A lantern door holds a 76 mm signal glass of 60 g, and this part forms the door's front edge and stops the spring ring that keeps the glass in. Measured from the door's back, it joins a 0.6 mm steel cup with a 78 mm bore, whose front face starts at 39 mm radius and 12.9 mm height and flares outward at 33° to the door's plane, up to a radius of 45 mm; the ring is 2.8 mm wire on a 37.6 mm mean radius, centred at 11.7 mm, and is pushed forward by sponge behind the glass. Drivers change the glass from the front by hand, outdoors, and 20,000 parts are needed a year.

The opening has to pass the glass and still hold the ring. I make it 76.6 mm: the glass has 0.3 mm all round, and the lip covers 0.7 mm of the ring's outer edge. That is tight, so glass above 76.3 mm must be refused.

The frame is pressed from 0.5 mm mild steel. It follows the cup's 33° flare, which gives the two a broad seat. A short skirt is rolled round the cup's rim after fitting and hooks about 1.5 mm behind it, so no solder is needed next to the glass. The roll also leaves a rounded edge of 1 mm radius for the hand, and brings the door to about 93 mm across. Tin is applied before rolling so that it protects the fold, and the outside is painted.

The model, in FreeCAD:

```python
"""Door frame."""

import FreeCAD as App
import Part
from FreeCAD import Vector
from math import cos, radians, sin, tan

SHEET = 0.5
INNER = 1
GASKET_T, GASKET_SQUEEZE = 4, 1.3  # sponge behind the glass: free thickness, and how far it is squeezed
LENS_D = 76
LENS_RIM = 7
DOOR_T = 0.6
LIP_R, DISH_R, DISH_ANGLE, DISH_W = LENS_D / 2 + 0.3, 39, 33, 8.2
ROLL_R, ROLL_DEPTH, ROLL_LEG = 1, 1.8, 3
WIRE_D = 2.8
LENS_SEAT = DOOR_T + GASKET_T - GASKET_SQUEEZE
HOOP_Z = LENS_SEAT + LENS_RIM + WIRE_D / 2
LIP_Z = HOOP_Z + 1.2


def polar(r, angle):
    return r * cos(radians(angle)), r * sin(radians(angle))


def dish(along, lift=0):
    """A point by the cone on which door cup and door frame meet, measured from the frame's lip."""
    c, s = polar(1, DISH_ANGLE)
    return DISH_R + along * c - lift * s, LIP_Z + along * s + lift * c


LIP_CORNER = SHEET * tan(radians(DISH_ANGLE / 2))
DOOR_FRAME = [dish(DISH_W - ROLL_LEG, -DOOR_T - SHEET), (*dish(DISH_W, -ROLL_DEPTH), ROLL_R),
              (*dish(DISH_W, SHEET), ROLL_R), (*dish(LIP_CORNER, SHEET), INNER), (LIP_R, LIP_Z + SHEET)]


def section(profile, t=SHEET):
    """The cut through a sheet that follows a profile."""
    points = [Vector(c[0], 0, c[1]) for c in profile]
    legs = [(b - a).normalize() for a, b in zip(points, points[1:])]
    lefts = [Vector(-d.z, 0, d.x) * t for d in legs]

    # start, middle and end of the bend at each corner, on both sides of the sheet
    bends, back_bends = [], []
    for corner, p, u, v, m, n in zip(profile[1:-1], points[1:-1], legs, legs[1:], lefts, lefts[1:]):
        r = corner[2]
        half = u.getAngle(v) / 2
        reach = r * tan(half)
        a, b = p - u * reach, p + v * reach
        inward = (v - u).normalize()
        centre = p + inward * (r / cos(half))
        bends.append((a, centre - inward * r, b))
        a, b = a + m, b + n
        back_bends.append((b, centre - inward * (a - centre).Length, a))

    # out along the profile
    cut = []
    at = points[0]
    for a, middle, b in bends:
        cut += [Part.LineSegment(at, a), Part.Arc(a, middle, b)]
        at = b
    end = points[-1] + lefts[-1]
    cut += [Part.LineSegment(at, points[-1]), Part.LineSegment(points[-1], end)]

    # and back along the sheet's other side
    at = end
    for b, middle, a in reversed(back_bends):
        cut += [Part.LineSegment(at, b), Part.Arc(b, middle, a)]
        at = a
    start = points[0] + lefts[0]
    cut += [Part.LineSegment(at, start), Part.LineSegment(start, points[0])]
    return Part.Face(Part.Wire([c.toShape() for c in cut]))


result = section(DOOR_FRAME).revolve(Vector(0, 0, 0), Vector(0, 0, 1), 360)
Part.show(result)
```
